- Job: stiffens the rear edge of a palletizing station's floor base and takes the pull of its two rear floor anchors.
- Datum: floor level, at the middle of the base's rear edge.
- Above: a 6.35 mm deck plate, underside at 143.7 mm, 1,350 mm wide. The beam ends flush with it.
- Behind: two foot pads, 76 mm square, centred 635 mm to each side and 53 mm up. Each must bear on at least 40 mm of its height.
- Load: 1.8 kN upward at each anchor, 73 mm behind the beam's rear face. The base is stiff only across its middle 740 mm.
- Room: 150 mm forward from the rear edge; sensor cables lie beyond.
- Dry hall, floor cleaning.
- 150 a year.

The anchors pull behind the beam and far out to its sides, so it is bent and twisted at once. A closed section handles both; an open channel would twist. I take square box section in S235, 101.6 mm with a 3.18 mm wall, sawn to 1,350 mm.

Bending: 1.8 kN × 265 mm beyond the stiff middle = 477 N m. On a section modulus of 38,600 mm³ that is 12 MPa. Twist: 1.8 kN × 124 mm to the beam's centre = 223 N m, about 3.6 MPa in the wall. For the beam as a whole that is ample. The wall behind each pad works harder: the pull bends it with 1.8 kN × 73 mm = 131 N m. The 76 mm strip in line with the pad would give way at about 170 N m by itself, and the wall toward the beam's middle helps it. On the other side the beam ends 2 mm beyond the pad, so no help comes from there.

The wall's thickness is settled by the pads. Under the deck the beam reaches down to 42 mm above the floor. The pads' upper edges are at 91.1 mm, and the tube's rounded lower corner takes its share of the 49 mm between. Cold-formed tube has corners of up to 2.4 times its wall. With a 4.76 mm wall that is 11.4 mm, which would leave a pad 37.6 mm of flat wall, 2.4 mm too little. With 3.18 mm it is 7.6 mm, and at least 41.4 mm stays flat. I draw the corners at 6 mm, within their range of 5.1 to 7.6 mm. The model below draws the beam alone, without the pads or the anchor feet.

It has no holes. Everything that meets it is welded on, and it is powder coated with the finished base.

The model, in FreeCAD:

```python
"""Rear beam, drawn upright: its length runs along z and the origin is at its centre.

In the base it lies across, with its centre 50.8 mm forward of the rear edge and 92.85 mm above the floor.
"""

import FreeCAD as App
import Part
from FreeCAD import Vector

WING_HALF = 675
BEAM, BEAM_WALL, BEAM_CORNER = 101.6, 3.18, 6  # cold-formed: the corners run from 5.1 to 7.6; a thicker wall's are too round for the foot pads


def block(x, y, z, r):
    """A block between the pairs x, y and z, with upright edges of radius r."""
    (x0, x1), (y0, y1), (z0, z1) = x, y, z
    box = Part.makeBox(x1 - x0, y1 - y0, z1 - z0, Vector(x0, y0, z0))
    upright = [e for e in box.Edges if abs(e.CenterOfMass.z - (z0 + z1) / 2) < 1e-3]
    return box.makeFillet(r, upright)


def span(size):
    return -size / 2, size / 2


def box_tube(width, height, wall, r, z):
    outside = block(span(width), span(height), z, r)
    inside = block(span(width - 2 * wall), span(height - 2 * wall), z, r - wall)
    return outside.cut(inside)


result = box_tube(BEAM, BEAM, BEAM_WALL, BEAM_CORNER, span(2 * WING_HALF))
Part.show(result)
```
